This upright, with a second post 148 mm to its left, holds up the arm of a medical cart. Heights are from the floor: it stands on a foot bar at 177 mm and meets the arm's head plate at 1,306 mm; 35 mm square rails join its left face at 705.5 and 1,076.5 mm and its front face at 925.5 mm, and a panel channel joins its rear face from 186 to 707 mm. Two 5 mm cables, two 4 mm cables and two thin cores run up inside, in and out through the left face at 290 and 1,262 mm, while M4 fixings are needed in front at 350 and 665 mm and on the right at 742, 848 and 1,004 mm. Size it to take the whole forward bending of 280 Nm alone; it is wiped with disinfectant, and two are needed a year.

The rails are 35 mm square, so I use the same tube: the faces meet flush and weld easily. It is 304, which needs no paint against disinfectant, sawn to 1,129 mm and drilled in a jig.

The wall is 2 mm. The weakest section is at a front fixing hole, where the section modulus is about 2,330 mm³, so 280 Nm gives 120 MPa, a little over half of yield. A 1 mm wall would see about 220 MPa and leave no margin.

The cable ports are 20 mm across, which leaves 16 mm inside a grommet for the bundle. They sit in the middle of the left face, close to the neutral axis for forward bending, and cost only about 3% of the stiffness there.

A 2 mm wall is too thin for a useful M4 thread. Each fixing is therefore a 6 mm hole, lightly countersunk, for a blind rivet nut.

The part in CadQuery (millimetres):

```python
"""Mast post."""

import cadquery as cq

DECK_Z = 157
TRIM_SCREW_Z = 742
PLATE = 12
DECK_TOP = DECK_Z + PLATE
TUBE, TUBE_WALL, TUBE_CORNER = 35, 2, 3
FOOT = (47, 8)
POST_Z = DECK_TOP + FOOT[1]
MAST_Z = 1306
MAST_PORTS, PORT_D = (290, 1262), 20  # cable ways
MAST_SCREWS_Z = (848, 1004)  # spare fixing points in the frame's right side
TRAY_SCREW_Z = (350, 665)
RIVET_NUT = (6, 8, .4)  # hole, length as set, countersunk head


def square_tube(start, end):
    """Stock tube along Z."""
    base = cq.Workplane("XY", origin=(0, 0, start))
    bore = TUBE - 2 * TUBE_WALL
    inside = base.rect(bore, bore).extrude(end - start).edges("|Z").fillet(TUBE_CORNER - TUBE_WALL)
    return base.rect(TUBE, TUBE).extrude(end - start).edges("|Z").fillet(TUBE_CORNER).cut(inside)


def nut_holes(body, plane, spots):
    """Countersunk rivet nut holes through the near wall."""
    d, _, head = RIVET_NUT
    return body.copyWorkplane(plane).pushPoints(spots).cskHole(d, d + 2 * head, 90, depth=TUBE / 2)


RIGHT = cq.Workplane("YZ", origin=(TUBE / 2, 0, 0))
LEFT = cq.Workplane("ZY", origin=(-TUBE / 2, 0, 0))
FRONT = cq.Workplane("XZ", origin=(0, -TUBE / 2, 0))

part = square_tube(POST_Z, MAST_Z)
part = nut_holes(part, RIGHT, [(0, TRIM_SCREW_Z)])
part = nut_holes(part, FRONT, [(0, z) for z in TRAY_SCREW_Z])
part = part.copyWorkplane(LEFT).pushPoints([(z, 0) for z in MAST_PORTS]).hole(PORT_D, TUBE / 2)
part = nut_holes(part, RIGHT, [(0, z) for z in MAST_SCREWS_Z])

result = part
```
